Eight equal ribs stiffen the foot of a robot pedestal, two on each side of its square column.

Requirements:
- Datum: the corner where the column's face meets the upper face of the floor plate, at 90°.
- The column's foot is welded to the floor plate all round, along this same corner.
- The floor plate runs out 180 mm from the column; the column rises 406 mm.
- Floor anchors lie 335 mm from the pedestal's centre, which is 135 mm out from the column's face. When the arm tips the pedestal, a rib passes on up to 7.7 kN of anchor pull.
- The joint to plate and column must be closed all round, so that no wash water stays in a gap.
- Wet room, detergent every day.
- 2,400 a year.

A flat triangle of stainless 304 does this, laser-cut and tumbled, then welded along both legs and round its ends.

The foot is 160 mm long. That passes the anchor line at 135 mm and leaves 20 mm of floor plate for the weld round the toe. The upright leg is 220 mm high. At the column the moment is 7.7 kN × 135 mm = 1.04 kN m, and a section of 9.53 × 220 mm sees 14 MPa. The rib is therefore stiff rather than highly stressed, and it keeps the floor plate from bending at the column.

Both ends of the slope stop in a 20 mm flat. A sharp point would burn away under the arc and leave the weld nothing to run round.

The inner corner is square, and a bead already lying along the column's foot would hold the rib off both faces. The column is therefore only tacked to the floor plate until all eight ribs are tacked in place. Its seam then runs from rib to rib and joins their welds in the corners, which closes the joint.

The part in FreeCAD (millimetres):

```python
"""Gusset."""

import FreeCAD as App
import Part
from FreeCAD import Vector

GUSSET_PLATE = 9.53
GUSSET = [(0, 0), (160, 0), (160, 20), (20, 220), (0, 220)]

low = -GUSSET_PLATE / 2
high = GUSSET_PLATE / 2
sketch = Part.Face(Part.makePolygon([Vector(x, low, z) for x, z in GUSSET + GUSSET[:1]]))
plate = sketch.extrude(Vector(0, high - low, 0))

result = plate
Part.show(result)
```
